Top housing of a drone's camera gimbal: it carries the pan motor and cools the electronics. Datum: pan axis at your underside, x forward, z up.

- Above, an aluminium plate lies at z = 15, held by M2 screws at x = ±14.5, y = ±5.8.
- Inside, a controller 22 × 34 × 3.5 mm (long side across) makes 4 W. Its top is at z = 13.8, under a thermal pad.
- Below, a 16 mm motor is held by two M1.6 screws from inside at y = ±5.5; they grip 2.2 mm. Its leads rise on the axis through a bush 5 mm across.
- The turning arm has a tab, 24° wide at 8.4 to 10 mm radius, standing 1.3 mm up past your underside and pointing back at zero. Pan is ±150°; stop it 5° later.

Rubber mounts limit you to y = ±21. 100 a year.

Heat rules out plastic. With the plate on top there is about 58 cm² of surface. In flight, at roughly 30 W/m²K, 4 W warms it by 23 K; in still air it could be 70 K, so long running on the ground needs care.

The housing is milled from 6061 and anodised: a 40 mm square box, 15 mm high, with 1.2 mm walls and a 2.5 mm floor. The controller rests on two ledges at z = 10.3, which also lead heat into the walls. Four lugs rise to the top for the M2 threads. The pocket's corners are rounded for an ordinary cutter.

The stop is a groove in the underside, 2.5 mm wide and 1.7 mm deep, in which the tab runs. It sweeps 322° along its middle line, and with its round ends lets the tab go 155° each way. That costs no extra part; 0.8 mm of floor remains above it. The second set-up cuts it.

The part in FreeCAD (millimetres):

```python
"""Gimbal base. Milled from aluminium: with the plate that is screwed on it, it is the controller's heat sink, 58 cm2 for 4 W.
Drawn in the frame of the drone's nose corner: the pan axis is at x = 201, y = 0, and the underside at z = 87."""

import math
import FreeCAD as App
import Part
from FreeCAD import Vector

Z = Vector(0, 0, 1)
SIDES = (1, -1)
CLEAR = {1.6: 1.9, 2: 2.4, 2.5: 2.9, 3: 3.4, 4: 4.4}  # holes for screws
TAP_DRILL = {2: 1.6, 3: 2.5, 6: 5}
COUNTERBORE = {1.6: 3.5, 2: 4.3, 2.5: 5, 3: 6.2}
POD_Z = (4, 122)
SHELF_T = 8
PAN_X = 201
DAMPER_GAP = 8
HANGER_T, HANGER_Z = 2, POD_Z[1] - SHELF_T
BASE_W, BASE_Z, BASE_CORNER, BASE_WALL, BASE_SCREW = 40, 87, 4, 1.2, 14.5
BASE_FLOOR, BASE_LUG, BASE_LEDGE, BASE_ROUND, BASE_THREAD = 2.5, 5, 15, 3.2, (5, 6.5)
BASE_TOP = HANGER_Z - 2 * HANGER_T - DAMPER_GAP
SERVO_PCD = 11
SERVO_SEAT = 2.2
SERVO_BOARD = (22, 34, 3.5)
PAD_GAP = 1.2
SERVO_BOARD_Z = BASE_TOP - PAD_GAP - SERVO_BOARD[2]
BUSH_HOLE = 5.1
PAN_RANGE = 150
STOP_H, STOP_ARC, STOP_SPARE, STOP_PLAY = 1.3, 24, 5, 0.4  # tabs that keep the leads from being twisted off
PAN_STOP = (8.4, 10)
PAN_GROOVE = 2.5
PAN_GROOVE_END = 6


def round_bar(starts, way, d, length):
    """Round bosses or holes, from each start along a direction."""
    return [Part.makeCylinder(d / 2, length, start, way) for start in starts]


def upright(shape):
    """The straight edges parallel to the z axis."""
    return [e for e in shape.Edges if abs(e.tangentAt(e.FirstParameter).z) > 0.99]


def square_block(width, z):
    """A square block round the pan axis, from z to the top of the base."""
    return Part.makeBox(width, width, BASE_TOP - z, Vector(PAN_X - width / 2, -width / 2, z))


def base_screws():
    return [(PAN_X + a * BASE_SCREW, b * BASE_SCREW * 0.4) for a in SIDES for b in SIDES]


def base_lug(x, y, z):
    """A lug with a round end, from its screw out through the wall."""
    r = BASE_LUG / 2
    side = math.copysign(1, x - PAN_X)
    outer = x + side * 2 * BASE_LUG
    a, b = Vector(x, y - r, z), Vector(x, y + r, z)
    end = Part.Arc(a, Vector(x - side * r, y, z), b).toShape()
    sides = Part.makePolygon([b, Vector(outer, y + r, z), Vector(outer, y - r, z), a])
    return Part.Face(Part.Wire([end] + sides.Edges)).extrude(Z * (BASE_TOP - z))


def base_pocket(z, ledges):
    """Round the lugs of the four screws and, lower down, the two ledges under the controller."""
    inside = BASE_W - 2 * BASE_WALL
    pocket = square_block(inside, z)
    pocket = pocket.makeFillet(BASE_CORNER + BASE_WALL, upright(pocket))
    for x, y in base_screws():
        pocket = pocket.cut(base_lug(x, y, z))
    if ledges:
        for s in SIDES:
            corner = Vector(PAN_X - BASE_LUG / 2, s * (BASE_LEDGE + BASE_W / 2) - BASE_W / 2, z)
            pocket = pocket.cut(Part.makeBox(BASE_LUG, BASE_W, BASE_TOP - z, corner))
    straight = inside / 2 - BASE_CORNER - BASE_WALL - 0.1
    on_walls = []
    for e in upright(pocket):
        x, y = abs(e.CenterOfMass.x - PAN_X), abs(e.CenterOfMass.y)
        if max(x, y) > inside / 2 - 0.1 and min(x, y) < straight:
            on_walls.append(e)
    return pocket.makeFillet(BASE_ROUND, on_walls)


def pan_groove():
    """Radius, first angle and sweep of the groove's middle line: the pan axis' travel, and a little to spare at each end."""
    sweep = 2 * (PAN_RANGE + STOP_SPARE - PAN_GROOVE_END) + STOP_ARC
    return sum(PAN_STOP) / 2, 180 - sweep / 2, sweep


def groove_face():
    """The groove's outline on the underside, with round ends."""
    radius, first, sweep = pan_groove()
    last, middle, r = first + sweep, first + sweep / 2, PAN_GROOVE / 2

    def at(distance, angle, along=0):
        c, s = math.cos(math.radians(angle)), math.sin(math.radians(angle))
        return Vector(PAN_X + distance * c - along * s, distance * s + along * c, BASE_Z)

    inner, outer = radius - r, radius + r
    arcs = [
        Part.Arc(at(outer, first), at(outer, middle), at(outer, last)),
        Part.Arc(at(outer, last), at(radius, last, r), at(inner, last)),
        Part.Arc(at(inner, last), at(inner, middle), at(inner, first)),
        Part.Arc(at(inner, first), at(radius, first, -r), at(outer, first)),
    ]
    return Part.Face(Part.Wire([arc.toShape() for arc in arcs]))


floor, screws = BASE_Z + BASE_FLOOR, [Vector(x, y, BASE_TOP) for x, y in base_screws()]
base = square_block(BASE_W, BASE_Z)
base = base.makeChamfer(BASE_CORNER, upright(base))
for z, ledges in ((floor, True), (SERVO_BOARD_Z, False)):
    base = base.cut(base_pocket(z, ledges)).removeSplitter()
for d, depth in zip((2, TAP_DRILL[2]), BASE_THREAD):
    base = base.cut(round_bar(screws, -Z, d, depth))
base = base.cut(groove_face().extrude(Z * (STOP_H + STOP_PLAY)))

# Screw holes and counterbores for the pan motor's stator
seats = [Vector(PAN_X, s * SERVO_PCD / 2, BASE_Z + SERVO_SEAT) for s in SIDES]
base = base.cut(round_bar(seats, -Z, CLEAR[1.6], SERVO_SEAT))
base = base.cut(round_bar(seats, Z, COUNTERBORE[1.6], BASE_FLOOR - SERVO_SEAT))
base = base.cut(round_bar([Vector(PAN_X, 0, BASE_Z)], Z, BUSH_HOLE, BASE_FLOOR))

result = base.removeSplitter()
Part.show(result)
```
